Thinning scissors have a comb half and a half with a plain cutting edge and the thumb ring. Design the second. Datum: pivot axis and shear plane, x toward the rings, comb on the +z side; mm.

- Closed, the edge must have passed the tooth tips, on an arc through (-9.9, 6.6), (-40, 5.5), (-74, 3.5). It must stay clear of the slot roots, at y = -3.0 by the heel and -1.4 by the tip.
- Turn on a 3.95 journal that ends at z = -0.2. An 8 x 0.5 washer and 8 mm screw head bear at z = -2.5.
- The pivot is drawn 0.045 past first touch; this alone must make the edges press from heel to tip.
- Nobody can bend blades by hand.
- Take a 17 mm thumb near (68, -22), pushing with up to 60 N.
- Hold a stop with a 3.5 long M2.5 stud at (73.4, -8.6), pointing 80 degrees up from x.
- Wet hair, disinfectant; 5,000 a year.

To press along its whole length, the blade must touch first at the tip and behind the pivot, then spring flat. With no hand bending, that set is ground in: four flats stand back by up to 0.12 mm. A dish 0.2 mm deep clears the pivot plate, so the rear contact starts about 13 mm behind the pivot. A hollow runs out through the spine and leaves only a land along the 45 degree edge to rub.

The half is forged in 420 stainless, milled, hardened to 55 HRC, then ground, blackened and sharpened. Grinding after hardening gives the set its accuracy.

The bore is 4 mm, 0.05 mm over the journal, and 2.3 mm long. An 8.3 mm recess takes washer and head. The edge stops 2.7 to 3.4 mm short of the slot roots. The thumb opening is about 20.8 x 20 mm, and a spot-faced boss on the ring gives the stop a square seat.

CAD program (CadQuery, mm):

```python
"""Plain half."""

import math
import cadquery as cq

THICK, THINNING = 3.5, 0.015  # of a half at the pivot, and less by so much a mm toward the rings
ROLL_ANGLE = 81  # a side follows an ellipse so far to each face
RIDE_L, RIDE_ANGLE, RIDE_RUNOUT = 22.5, 25, 4  # the inner face ends across the shank, in this radius
HEAD_RECESS_D = 8.3
HEAD_FLOOR = 2.5
EDGE_ANGLE = 45
BLADE_HEEL, BLADE_TIP, HEEL_RUNOUT = -12, -73, 3  # the convex face runs out into the pivot plate
SET = [(-72, 0), (-58, 0.085), (-42, 0.12), (-26, 0.12), (13, 0)]
PLAIN_OUTLINE = [
    [(-72.9, 0.7, 0.4), (-55, -0.2, 0.4), (-35, -0.6, 0.4), (-16, -0.4, 0.4), (-11, -0.3, 0.4), (-8.5, -0.5, 0.4),
     (-7.1, -2.2, 0.4), (-6.9, -4.5, 0.4)],
    [(-6.7, -7, 0.4), (-3, -6.9, 0.4), (3, -6.3, 0.4), (11, -6.8, 0.4), (18, -7.7, 0.6), (24, -8.8, 1.8), (32.4, -10.5, 2.4),
     (41.6, -13, 1.7), (47.4, -15.4, 1.7), (52.5, -20.1, 1.8), (57.3, -27.1, 1.7), (64.8, -33.2, 1.6), (71.5, -34.9, 1.5),
     (78.3, -32.2, 1.5), (82, -24.8, 1.5), (80.6, -16.2, 1.5), (76.3, -10.1, 1.6), (71.5, -8.3, 1.8), (64.4, -9.4, 1.5),
     (58, -12, 1.5), (53.2, -13.5, 1.7), (48.5, -12.1, 1.6), (42, -9.3, 1.7), (34.2, -6.3, 2.1), (26, -2.5, 2.2),
     (20.8, 0.1, 0.9), (16, 2.9, 0.4)],
    [(11.3, 6.1, 0.4), (3, 6.1, 0.4), (-5, 6.6, 0.4), (-12, 6.8, 0.5), (-35, 6.8, 0.6), (-55, 6.3, 0.6)],
    [(-70.5, 5.5, 0.5), (-71.1, 5.3, 0.5)],
    [(-71.5, 4.9, 0.5), (-72.2, 3.4, 0.5)]]
THUMB_EYE = [[(58.1, -20, 1), (59.7, -15.4, 1), (64.8, -12.4, 1), (71.1, -12.3, 1.5), (76.3, -15.7, 1.3), (78.8, -22, 1.2),
              (77.7, -28.3, 1.2), (72.3, -31.8, 1.2), (66.4, -30.6, 1.2), (60.5, -26.2, 1.1)]]
PLAIN_FACE = (8, (5.6, 3.8), (4.8, 1.4))
PLAIN_HOLLOW = (18, 4.2, 7, [(-71, -0.02), (-67, 0.19), (-55, 0.34), (-35, 0.44), (-15, 0.41), (-8, 0.37), (0, -0.02)])
DISH_X, DISH_R, DISH_DEPTH = 1, 10.5, 0.2  # carries the hollow across the whole pivot plate, up to the ride
EDGE_LINE = [(-9, 0.4), (-35, 0.1), (-74, 1.5)]  # the arc of the cutting edge
BORE_D = 4
STUD_D = 2.5
SEAT_D = 6  # spot face on the boss
BOSS_D, BOSS_L = 4.2, 2  # on the ring, under the stop
STOP_SEAT, STOP_ANGLE = (73.4, -8.6, 0), 80
STOP_PLANE = cq.Plane(
    origin=STOP_SEAT,
    xDir=(0, 0, 1),
    normal=(math.cos(math.radians(STOP_ANGLE)), math.sin(math.radians(STOP_ANGLE)), 0),
)


def rolled_in(outline, share):
    """The curves of an outline, each point moved to the left by a share of its roll."""
    rows = [row for curve in outline for row in curve]
    points = [cq.Vector(x, y, 0) for x, y, _ in rows]
    up = cq.Vector(0, 0, 1)
    left = [up.cross((b - a).normalized()) for a, b in zip(points, points[1:] + points[:1])]
    moved = [p + (m + n) * (row[2] * share / (1 + m.dot(n)))
             for p, row, m, n in zip(points, rows, left[-1:] + left, left)]
    starts = [rows.index(curve[0]) for curve in outline] + [len(rows)]
    return [(moved + moved[:1])[a:b + 1] for a, b in zip(starts, starts[1:])]


def oval_body(outline, over=1):
    """An outline made thick, its sides rolling in toward both faces; with over, it stands out beyond them."""
    last = math.radians(ROLL_ANGLE)
    sections = []
    for turn in (last * k / 3 for k in range(-3, 4)):
        level = over * math.sin(turn) / math.sin(last)
        section = cq.Workplane(cq.Plane(
            origin=(0, 0, THICK * level), xDir=(1, 0, -THINNING * level), normal=(THINNING * level, 0, 1)))
        for curve in rolled_in(outline, (1 - math.cos(turn)) / (1 - math.cos(last))):
            if len(outline) == 1:
                section = section.spline(curve[:-1], periodic=True)
            else:
                section = section.spline(curve)
        sections.append(section.wire().val())
    return cq.Workplane(obj=cq.Solid.makeLoft(sections))


def blade_plane(side, sizes):
    """Its x axis is that of a blade's convex face, from heel to tip; its y axis points away from the blade."""
    radius, *ends = sizes
    heel, tip = (cq.Vector(x, y, side * z) for x, (y, z) in zip((BLADE_HEEL, BLADE_TIP), ends))
    along = tip - heel
    normal = along.cross(cq.Vector(0, 0, -side))
    away = normal.cross(along).normalized()
    return cq.Plane(origin=heel + away * radius, xDir=along, normal=normal)


def over_blade(side, sizes, stock=0):
    """The room over a blade's convex face."""
    profile = (
        cq.Sketch()
        .push([(40 - HEEL_RUNOUT, sizes[0] + 5 + stock)])
        .rect(80, 10)
        .reset()
        .vertices()
        .fillet(HEEL_RUNOUT)
    )
    return cq.Workplane(blade_plane(side, sizes)).placeSketch(profile).revolve(360, (0, 0, 0), (1, 0, 0))


def in_hollow(side, radius, y, width, depths):
    """The room that the wheel sweeps in an inner face."""
    plane = cq.Plane(origin=(0, y, -side * radius), xDir=(1, 0, 0), normal=(0, side, 0))
    return (
        cq.Workplane(plane)
        .spline([(x, radius + depth) for x, depth in depths])
        .lineTo(depths[-1][0], 0)
        .lineTo(depths[0][0], 0)
        .close()
        .revolve(360, (0, 0, 0), (1, 0, 0))
        .intersect(cq.Workplane("XY", origin=(0, y, 0)).box(160, width, 2))
    )


def ride_plane(side):
    """Upright along a shank."""
    return cq.Workplane("XZ").transformed(rotate=(0, RIDE_ANGLE * side, 0))


def under_ride(side, stock=0):
    """The room under the inner face of a half, which runs out into the shank."""
    profile = (
        cq.Sketch()
        .push([(RIDE_L + RIDE_RUNOUT - 60, -side * (5 + stock))])
        .rect(120, 10)
        .reset()
        .vertices()
        .fillet(RIDE_RUNOUT)
    )
    return ride_plane(side).placeSketch(profile).extrude(45, both=True)


def over_bevel(side, edge):
    """The room over the bevel of a cutting edge."""
    line = cq.Edge.makeThreePointArc(*(cq.Vector(x, y, 0) for x, y in edge))
    rise = math.tan(math.radians(EDGE_ANGLE))
    along = line.tangentAt(0)
    plane = cq.Plane(origin=line.startPoint(), xDir=cq.Vector(0, 0, side).cross(along), normal=along)
    return (
        cq.Workplane(plane)
        .polyline([(-2, -2 * rise), (4, 4 * rise), (-2, 4 * rise)])
        .close()
        .sweep(cq.Workplane(obj=cq.Wire.assembleEdges([line])))
    )


def make_half(side, outline, eye, face, hollow, edge, recess, floor, seat):
    """What both halves share. side: 1 lies above the shear plane, -1 below it."""
    half = (
        oval_body(outline)
        .cut(oval_body(eye, 1.01))
        .cut(under_ride(side))
        .cut(over_blade(side, face))
        .cut(over_bevel(side, edge))
        .cut(in_hollow(side, *hollow))
    )
    # Recess at the pivot
    half = half.cut(cq.Workplane("XY", origin=(0, 0, side * floor)).circle(recess / 2).extrude(side * THICK))
    # Boss on the ring
    return (
        half
        .cut(cq.Workplane(seat).circle(SEAT_D / 2).extrude(BOSS_L))
        .union(cq.Workplane(seat).circle(BOSS_D / 2).extrude(-BOSS_L))
        .cut(cq.Workplane(seat).circle(STUD_D / 2).extrude(-6))
    )


plain = make_half(-1, PLAIN_OUTLINE, THUMB_EYE, PLAIN_FACE, PLAIN_HOLLOW, EDGE_LINE, HEAD_RECESS_D, HEAD_FLOOR, STOP_PLANE)
plain = plain.cut(
    cq.Workplane("XZ")
    .polyline([(x, -depth) for x, depth in SET] + [(0, 1)])
    .close()
    .extrude(10, both=True)
)
dish = (
    cq.Workplane("XY", origin=(DISH_X, 0, -DISH_DEPTH))
    .circle(DISH_R + RIDE_RUNOUT)
    .extrude(5)
    .faces("<Z")
    .edges()
    .fillet(RIDE_RUNOUT)
)
plain = plain.cut(dish).cut(cq.Workplane("XY").circle(BORE_D / 2).extrude(10, both=True))

result = plain
```
